This is the right side of a plate washer's housing, seen and touched every day and wiped with mild detergent. Datum: y from the front, h from the foot, depth inward from the outer face, in mm.

- The base screws to it from below at y 40/176/340, and the rear panel from behind (y 382) at h 25/125. All are M4, at depth 8.5.
- The top panel's top is at h 153 and its side edge at depth 17. A tongue 2 thick and 3 long runs on from that edge at h 149 to 151, from y 176 to the rear.
- A bay liner 10 thick covers y 5 to 175.5 up to h 148, and runs forward to y 0 below h 11. Its inner face lies at depth 25.
- The lid wraps the top front corner at an outside radius of 35.
- A 108 W power supply stands inside at y 202 to 331, h 10 to 107, and needs air.

We build 400 a year.

At 400 a year a mould this large doesn't pay, so the cheek is routed from ABS sheet and painted. The blank is 382 x 153 x 17, which brings its inner face to the top panel's edge.

Pockets leave an outer wall of 3.5 and a rim of 10. The material that stays has work to do: a 12 mm rib at y 176 takes the middle foot screw, and round bosses stand at the other screws. Each screw gets a threaded insert in a hole 5 across and 9.5 deep, as screws cut straight into ABS wear out with service.

The liner lies in a recess 2 deep with 0.1 of play, so it finds its own place for bonding and ends at depth 25. The panel's tongue has a groove 2.1 wide and 3.2 deep.

Sixteen slots, 3 wide and 16 high, let air in beside the supply. The front corner has the lid's radius of 35, and the outer edges are rounded by 2 for the hand.

CAD program (FreeCAD, mm):

```python
"""Right cheek: the left one mirrored. It lies on its outer face, with the front at x = 0 and the rear at x = -382; y runs up from the foot, z inward."""

import math

import FreeCAD as App
import Part
from FreeCAD import Vector

INSERT_HOLE = {3: (4, 7.5), 4: (5, 9.5)}
DEPTH = 382
HEIGHT = 163
FLOOR = 10  # top of the base
GAP = 0.2
PANEL_GAP = 0.5
SEAT_PLAY = 0.1
LEAD_IN = 0.4
CHEEK_T = 17
CHEEK_WALL = 3.5
CHEEK_RIM = 10
CHEEK_EDGE = 2
LINER_SEAT, LINER_R, TONGUE = 2, 2, (3, 2)  # the liner lies in a recess of its cheek, the top panel's tongue (long, thick) in a groove
CHEEK_H, NOSE_R, REBATE, TOE_H = HEIGHT - FLOOR, 35, 5, 11
BAY_Y = 176
CHEEK_SCREW_Y, CHEEK_SCREW_Z = (40, BAY_Y, 340), (35, 135)
VENT_AT, VENT_SIZE, VENT_PITCH, VENT_COUNT = (292, 80), (3, 16), (12, 22), (8, 2)
TOP_T = 4
CEILING = HEIGHT - TOP_T
FRONT = Vector(0, -1, 0)
RIGHT = Vector(1, 0, 0)


def rounded(corners):
    """Face with square corners (x, y, radius), given counterclockwise."""
    edges = []
    for i, (x, y, r) in enumerate(corners):
        before, after = corners[i - 1], corners[(i + 1) % len(corners)]
        p, q = Vector(x, y, 0), Vector(after[0], after[1], 0)
        u = (Vector(before[0], before[1], 0) - p).normalize()
        v = (q - p).normalize()
        if r:
            middle = p + (u + v) * (r * (1 - math.sqrt(0.5)))
            edges.append(Part.Arc(p + u * r, middle, p + v * r).toShape())
        edges.append(Part.LineSegment(p + v * r, q - v * after[2]).toShape())
    return Part.Face(Part.Wire(edges))


def slot(a, b, width):
    """Face of a slot with its end centres at a and b."""
    along = (b - a).normalize() * (width / 2)
    across = Vector(-along.y, along.x, 0)
    return Part.Face(Part.Wire([
        Part.LineSegment(a - across, b - across).toShape(),
        Part.Arc(b - across, b + along, b + across).toShape(),
        Part.LineSegment(b + across, a + across).toShape(),
        Part.Arc(a + across, a - along, a - across).toShape(),
    ]))


def seats(side, places, d, depth, lead_in=LEAD_IN):
    """Bores that take a piece, with a lead-in."""
    inward = side * -1
    bores = []
    for p in places:
        bore = Part.makeCylinder(d / 2, depth, Vector(*p), inward)
        bores.append(bore.fuse(Part.makeCone(d / 2 + lead_in, d / 2, lead_in, Vector(*p), inward)))
    return bores


def liner_outline(play=0, past=0):
    """Grown by the play, and run on so far past the cheek's foot and front."""
    front, top = REBATE - play, CHEEK_H - REBATE + play
    rear = BAY_Y - PANEL_GAP + play
    return rounded([
        (-past, -past, 0),
        (rear, -past, 0),
        (rear, top, LINER_R + play),
        (front, top, NOSE_R - REBATE + play),
        (front, TOE_H + play, LINER_R - play),
        (-past, TOE_H + play, 0),
    ])


def make_left_cheek():
    """Lies on its outer face: x runs to the rear, y upward."""
    feet, back = [(y, 0, CHEEK_T / 2) for y in CHEEK_SCREW_Y], [(DEPTH, z - FLOOR, CHEEK_T / 2) for z in CHEEK_SCREW_Z]
    outline = rounded([(0, 0, 0), (DEPTH, 0, 0), (DEPTH, CHEEK_H, 0), (0, CHEEK_H, NOSE_R)])
    cheek = outline.extrude(Vector(0, 0, CHEEK_T))
    cheek = cheek.makeFillet(CHEEK_EDGE, [e for e in cheek.Edges if e.CenterOfMass.z < 0.01])

    bosses = [Part.makeCylinder(20, CHEEK_T + 1, Vector(x, y, 0))
              for x, y in [(x, -7) for x, _, _ in feet[::2]] + [(x + 7, y) for x, y, _ in back]]
    low, high = CHEEK_RIM, CHEEK_H - CHEEK_RIM
    for left, right, r in ((CHEEK_RIM, BAY_Y - 6, NOSE_R - CHEEK_RIM), (BAY_Y + 6, DEPTH - CHEEK_RIM, 8)):
        hollow = rounded([(left, low, 8), (right, low, 8), (right, high, 8), (left, high, r)])
        hollow = hollow.translated(Vector(0, 0, CHEEK_WALL)).extrude(Vector(0, 0, CHEEK_T - CHEEK_WALL))
        cheek = cheek.cut(hollow.cut(bosses))

    liner = liner_outline(SEAT_PLAY, 5).translated(Vector(0, 0, CHEEK_T - LINER_SEAT))
    cheek = cheek.cut(liner.extrude(Vector(0, 0, LINER_SEAT)))

    groove_y, groove_depth = CEILING - FLOOR + (TONGUE[1] + SEAT_PLAY) / 2, TONGUE[0] + GAP
    groove = slot(Vector(BAY_Y, groove_y, 0), Vector(2 * DEPTH - BAY_Y, groove_y, 0), TONGUE[1] + SEAT_PLAY)
    groove = groove.translated(Vector(0, 0, CHEEK_T - groove_depth))
    cheek = cheek.cut(groove.extrude(Vector(0, 0, groove_depth)))

    vents = []
    reach = (VENT_SIZE[1] - VENT_SIZE[0]) / 2
    for i in range(VENT_COUNT[0]):
        for j in range(VENT_COUNT[1]):
            x = VENT_AT[0] + (i - (VENT_COUNT[0] - 1) / 2) * VENT_PITCH[0]
            y = VENT_AT[1] + (j - (VENT_COUNT[1] - 1) / 2) * VENT_PITCH[1]
            vent = slot(Vector(x, y - reach, 0), Vector(x, y + reach, 0), VENT_SIZE[0])
            vents.append(vent.extrude(Vector(0, 0, CHEEK_WALL)))
    cheek = cheek.cut(vents)

    cheek = cheek.cut(seats(FRONT, feet, *INSERT_HOLE[4]) + seats(RIGHT, back, *INSERT_HOLE[4]))
    return cheek.removeSplitter()


result = make_left_cheek().mirror(Vector(0, 0, 0), Vector(1, 0, 0))
Part.show(result)
```
